In a servo's gear train this pinion is joined to a moulded wheel and drives the next one. Take the underside of its own wheel as zero; sizes in mm.
- Own wheel: plastic, 0.8 thick, bore 2.5, with keys that reach in to 2.14 across, shaped for 8 teeth of module 0.3. Its underside runs on a pad, which the pinion mustn't touch.
- Runs free on a fixed, hardened pin of 1.0, greased, at up to 5,700 rpm.
- Driven wheel: brass, 29 teeth, module 0.3, 20°, shift -0.5, face 1.2 to 2.0, centres 5.55 apart; ratio 8:29.
- Another gear on the same pin starts at 2.4 and rests on this one.
- The two wheels can shift by 0.15 along their shafts.
- Torque 6 mN m, both ways.
- Play on the pin adds to the servo's free play: 0.02 at most.
- 100,000 a year.

Wear rules here, not strength: the tooth force is only 6 / 1.2 = 5 N, but the bore spins on hard steel at thousands of turns a minute. So the pinion is turned from 16MnCr5, hobbed and case-hardened. The bore is 1.015 mm, sized by a broach before hardening, and must be checked afterwards.

Eight teeth need an outward shift of 0.5 module to lose nearly all their undercut. The same teeth run the whole length. Over the foot they are turned down to stubs 2.56 mm across, which bite in the wheel's 2.5 mm bore while the keys reach into the gaps. The wheel seats against the full teeth at 0.8 mm.

The foot stops 0.05 mm inside the wheel, so the smooth plastic takes the thrust. At the other end the pinion reaches 2.35 mm, which covers the driven wheel through its float and leaves 0.05 mm for grease under the next gear.

The part in build123d (millimetres):

```python
"""First pinion."""

import math
from collections import namedtuple
from build123d import *

DECK_Z = 14.55
BREAK = 0.1
SHORT_LEAD_IN = 0.2                         # where the seat is under 1 long, or its wall too thin for more
PRESSURE_ANGLE, DEDENDUM = 20, 1.25
ROOT_RISE = 0.2
Teeth = namedtuple("Teeth", "module count shift addendum backlash dedendum root_rise", defaults=[DEDENDUM, ROOT_RISE])
PINION_1 = Teeth(0.3, 8, 0.5, 0.9, 0)
FACE_1 = 0.8
FACE_2 = 0.8
HUB, FOOT_BITE, FOOT_SHORT = 2.5, 0.06, 0.05        # the foot ends inside the wheel, whose smooth face takes the thrust
FILM, WHEEL_GAP = 0.05, 0.4
PAD_H = 0.2
GEAR_1_Z = DECK_Z + PAD_H + FILM
GEAR_2_Z = GEAR_1_Z + FACE_1 + WHEEL_GAP
GEAR_3_Z = GEAR_2_Z + FACE_2 + WHEEL_GAP
GEAR_1_L = GEAR_3_Z - FILM - GEAR_1_Z
PIN_D = 1.0
RUN_PLAY = 0.015
PIN_BORE = PIN_D + RUN_PLAY
UP = (0, 0, 1)


def tip_d(teeth):
    return teeth.module * (teeth.count + 2 * (teeth.addendum + teeth.shift))


def gear_outline(teeth):
    """Involute spur teeth with round roots, the first one on +X."""
    m, count, shift, _, backlash, dedendum, root_rise = teeth
    alpha = math.radians(PRESSURE_ANGLE)
    pitch_r, tip_r = m * count / 2, tip_d(teeth) / 2
    base_r, root_r = pitch_r * math.cos(alpha), pitch_r + (shift - dedendum) * m
    thickness = m * (math.pi / 2 + 2 * shift * math.tan(alpha)) - backlash
    round_r = root_r + root_rise * m
    start_r = max(base_r, round_r)

    def flank(r, tooth, side):
        roll = math.acos(min(base_r / r, 1))
        half = thickness / (2 * pitch_r) + math.tan(alpha) - alpha - math.tan(roll) + roll
        angle = 2 * math.pi * tooth / count + side * half
        return r * math.cos(angle), r * math.sin(angle)

    # Two arcs follow each involute
    radii = [start_r + (tip_r - start_r) * share for share in (0, 0.1, 0.3, 0.65, 1)]
    with BuildLine(mode=Mode.PRIVATE) as tooth:
        for side in (-1, 1):
            if round_r < base_r:
                Line(flank(round_r, 0, side), flank(base_r, 0, side))
            ThreePointArc(*(flank(r, 0, side) for r in radii[:3]))
            ThreePointArc(*(flank(r, 0, side) for r in radii[2:]))
        RadiusArc(flank(tip_r, 0, -1), flank(tip_r, 0, 1), -tip_r)
        ThreePointArc(flank(round_r, 0, 1), Vector(root_r, 0).rotate(Axis.Z, 180 / count), flank(round_r, 1, -1))
    return Face(Wire([edge.rotate(Axis.Z, 360 * k / count) for k in range(count) for edge in tooth.edges()]))


teeth = PINION_1
length = GEAR_1_L
bore = PIN_BORE
face = FACE_1

foot_r, tip_r, bore_r = (HUB + FOOT_BITE) / 2, tip_d(teeth) / 2, bore / 2
with BuildPart() as part:
    with BuildSketch(Plane.XZ):
        Polygon((bore_r + SHORT_LEAD_IN, FOOT_SHORT), (foot_r - SHORT_LEAD_IN, FOOT_SHORT), (foot_r, FOOT_SHORT + SHORT_LEAD_IN), (foot_r, face),
                (tip_r + BREAK, face), (tip_r + BREAK, length - 2 * BREAK), (tip_r - BREAK, length), (bore_r, length),
                (bore_r, FOOT_SHORT + SHORT_LEAD_IN), align=None)
    revolve(axis=Axis.Z)
    extrude(gear_outline(teeth), length, dir=UP, mode=Mode.INTERSECT)

result = part.part
```
